Under a robot's elbow, a conduit full of cables arrives from the lower arm. Two leads branch off there to a motor, and the rest turn up into the elbow. A box is needed to do this and keep out dust and splashes to IP54, 300 a year.

It sits on a flat seat of 88 by 60 mm, over a round inlet of 32 mm that an O-ring of 36 mm bore surrounds. From the inlet's centre, M5 threads lie at (−33, 20) and (33, −20). The conduit fitting, M36 × 1.5 with a hexagon of 41 mm across flats, enters at the −x end, 29 mm above the seat. At the +x end, 30 mm up, an M20 × 1.5 gland sits at y = −10 and an M12 × 1.5 gland at y = 14. Threads should be 8 mm long. The box rides with the elbow, and the conduit tugs at it as the arm bends.

This is a hollow body with openings on three sides. Moulding it would need side cores, and 300 a year won't pay for such a tool. Sintering it from PA12 powder gives the whole hollow in one piece, with no joint to seal. The ports come out at core size, are drilled clean, and are tapped in a jig.

The box is 52 long, 54 wide and 52 high. The end walls are 8 mm, for the full thread length; sides and roof are 4 mm, since they only enclose. Its width leaves 9 mm of plastic on both sides of the M36 thread. The top edges are rounded by 12 mm.

A foot 80 mm long and 6 mm thick carries the two screws outside the box, where a key reaches them before the fittings go in. At its full 6 mm the foot would be in the conduit fitting's way: the hexagon is up to 47.3 mm across corners, so it sweeps 23.7 mm from an axis that lies only 23 mm above the foot, and would strike it by 0.7 mm. So the foot's top has a recess under the fitting, 1.5 mm deep and 20 mm wide, which clears the corners by 0.8 mm. It runs the whole 14 mm from the end wall to the foot's end, because the hexagon already turns over the foot when the thread first bites, 5 to 10 mm out from the wall. The foot's 32 mm hole matches the inlet, and the flat round it presses on the O-ring. Leads that turn from the conduit into the inlet bend tightly in so short a box, which I accept because they move little there.

The model, in FreeCAD:

```python
"""Elbow junction."""

import FreeCAD as App
import Part
from FreeCAD import Vector

X, Y, Z = Vector(1, 0, 0), Vector(0, 1, 0), Vector(0, 0, 1)

M5_CLEAR = 5.5
CONDUIT_GLAND, POWER_GLAND, ENCODER_GLAND, GLAND_PITCH = 36, 20, 12, 1.5  # fine threads
BLOCK_AXIS = 30
INLET_D = 32
INLET_SCREWS = [(-33, 20), (33, -20)]
INLET_BLOCK, INLET_FOOT, INLET_BOX = (80, 54, 52), 6, 52  # junction box: its foot, and the length of the box on it
INLET_RECESS = (20, 1.5)  # width and depth in the foot's top, where the conduit fitting's hexagon turns


def block(long, wide, high, x=0, z=0):
    """A box centred on x and y = 0, that stands on z."""
    return Part.makeBox(long, wide, high, Vector(x - long / 2, -wide / 2, z))


def edges_along(shape, axis):
    return [e for e in shape.Edges if abs(e.tangentAt(e.FirstParameter).dot(axis)) > 0.999]


def sunk(at, way, d, depth, above=0):
    """A hole's cylinder, sunk into the face at a point that faces along way."""
    return Part.makeCylinder(d / 2, depth + above, at + way * above, way * -1)


ELBOW_PORTS = [
    (Vector(-INLET_BOX / 2, 0, BLOCK_AXIS - 1), X * -1),
    (Vector(INLET_BOX / 2, -10, BLOCK_AXIS), X),
    (Vector(INLET_BOX / 2, 14, BLOCK_AXIS), X),
]
PORT_THREADS = [CONDUIT_GLAND, POWER_GLAND, ENCODER_GLAND]
PORT_WALL = 8


def ports(places):
    """They are sintered at the thread's core, and then tapped."""
    return [sunk(at, way, thread - GLAND_PITCH, PORT_WALL) for (at, way), thread in zip(places, PORT_THREADS)]


def make_elbow_junction():
    long, wide, high = INLET_BLOCK

    box = block(INLET_BOX, wide, high)
    box = box.makeFillet(12, [e for e in edges_along(box, X) if e.CenterOfMass.z > high / 2])

    foot = block(long, wide, INLET_FOOT)
    foot = foot.makeFillet(6, edges_along(foot, Z))
    box = box.fuse(foot).removeSplitter()

    cavity = block(INLET_BOX - 2 * PORT_WALL, wide - 8, high - INLET_FOOT - 4, z=INLET_FOOT)
    cavity = cavity.makeFillet(8, edges_along(cavity, X))
    box = box.cut(cavity)

    cuts = [sunk(Vector(0, 0, 0), Z, INLET_D, 0, INLET_FOOT + 1)]
    cuts += [sunk(Vector(x, y, 0), Z, M5_CLEAR, 0, INLET_FOOT) for x, y in INLET_SCREWS]

    # from the end wall to the foot's end
    width, depth = INLET_RECESS
    cuts.append(block((long - INLET_BOX) / 2, width, depth, x=-(long + INLET_BOX) / 4, z=INLET_FOOT - depth))

    cuts += ports(ELBOW_PORTS)
    for tool in cuts:
        box = box.cut(tool)
    return box.removeSplitter()


result = make_elbow_junction()
Part.show(result)
```
